- Four quadcopter arms, 16 mm wide, meet at a hub. This piece closes the hub from below and clamps them against a deck on their other side.
- Datum: hub centre; the arms leave along the diagonals.
- Each arm has two M3 cap screws, with 5.5 mm heads that bear on this piece. They lie on 30.5 and 47.5 mm squares.
- M2 board screws may pass through on a 20 mm square.
- An 8.5 mm hole runs through the arms and the deck at the hub centre, and goes on through this piece.
- Load: at full thrust each arm pulls outward along its diagonal with 650 N, which should pass to the arm opposite.
- Each screw clamps with about 1,670 N.
- It is the lowest part in flight and lands in grass and dust.
- Every gram counts. Yearly need: 2,000.

The pull runs from arm to arm along two diagonals, so the material follows them. The plate is routed from 3 mm carbon-epoxy sheet as four lobes, 59.5 mm overall, with hollows between them where little load passes.

Each lobe has a 6 mm radius round its outer screw, which leaves 3.2 mm beyond the screw head. Its net section is 12 - 3.1 = 8.9 mm wide, so the full pull gives 650 / (8.9 × 3) = 24 MPa.

The eight M3 holes are 3.1 mm, close to the screws, so that an arm can shift little if friction gives way. Four 2.2 mm holes pass the board screws, and there is an 8.5 mm hole in the centre.

There are no washers, to save mass. Over the 0.3 mm lead-in of the hole, a head presses with 1,670 / 13 = 128 MPa, so tightening must be controlled. The outer face has a 0.4 mm chamfer.

The model, in build123d:

```python
"""Clamp plate, drawn upside down: the arms bear on z = 0, and the screw heads on z = 3, the lowest face in flight. The origin is the hub centre."""

import math
from build123d import *

CLAMP_T = 3
EDGE_BREAK = 0.4  # round the face that takes the screws; tumbling rounds the other edges, to spare leads and straps
LEAD_IN = 0.3  # at the mouths of the M3 screw holes
M3_CLOSE = 3.1  # for the eight screws of the hub
M2_CLEAR = 2.2
STACK_SQUARE = 30.5  # standard 30.5 x 30.5 M3 flight-controller stack
MINI_SQUARE = 20  # standard 20 x 20 M2 board
HUB_SQUARE = 47.5  # outer arm screws; they run into 5 mm standoffs beyond the deck, and a 46 x 44 speed controller with R3 corners passes between those
CENTRE_HOLE = 8.5
LOBE_R = 6
WAIST_R = 17  # hollow of each side
SADDLE_R = 30  # hollow of front and rear


def square(side, y=0):
    """The corners of a square hole pattern on the centre line, in the order of the arms."""
    return [(sx * side / 2, y + sy * side / 2) for sx, sy in ((1, 1), (-1, 1), (-1, -1), (1, -1))]


def polar(length, angle):
    return Vector(length * math.cos(math.radians(angle)), length * math.sin(math.radians(angle)))


STACK_POINTS = square(STACK_SQUARE)
HUB_POINTS = square(HUB_SQUARE)
MINI_POINTS = square(MINI_SQUARE)


def hub_outline():
    """Four round lobes, joined by a deep hollow on each side and a shallow one at front and rear."""
    lobe = Vector(HUB_POINTS[0])
    waist = Vector(LOBE_R * math.sqrt(2), 0) + polar(WAIST_R, 45)
    flank = lobe + polar(LOBE_R, -45)
    saddle = lobe + polar(LOBE_R, 180 - math.degrees(math.acos(lobe.X / (SADDLE_R + LOBE_R))))
    with BuildSketch() as hub:
        with BuildLine():
            Line(waist, flank)
            TangentArc(flank, saddle, tangent=(1, 1))
            mirror(about=Plane.YZ)
            RadiusArc(saddle, (-saddle.X, saddle.Y), SADDLE_R)
            mirror(about=Plane.XZ)
            RadiusArc((waist.X, -waist.Y), waist, WAIST_R)
            RadiusArc((-waist.X, waist.Y), (-waist.X, -waist.Y), WAIST_R)
        make_face()
    return hub.sketch


outline = hub_outline()
with BuildPart() as plate:
    extrude(outline, CLAMP_T, dir=(0, 0, 1))
    chamfer(plate.edges().group_by(Axis.Z)[-1], EDGE_BREAK)
    with Locations(Plane.XY.offset(CLAMP_T)):
        Hole(CENTRE_HOLE / 2)
        with Locations(*STACK_POINTS, *HUB_POINTS):
            CounterSinkHole(M3_CLOSE / 2, M3_CLOSE / 2 + LEAD_IN, counter_sink_angle=90)
        with Locations(*MINI_POINTS):
            Hole(M2_CLEAR / 2)

result = plate.part
```
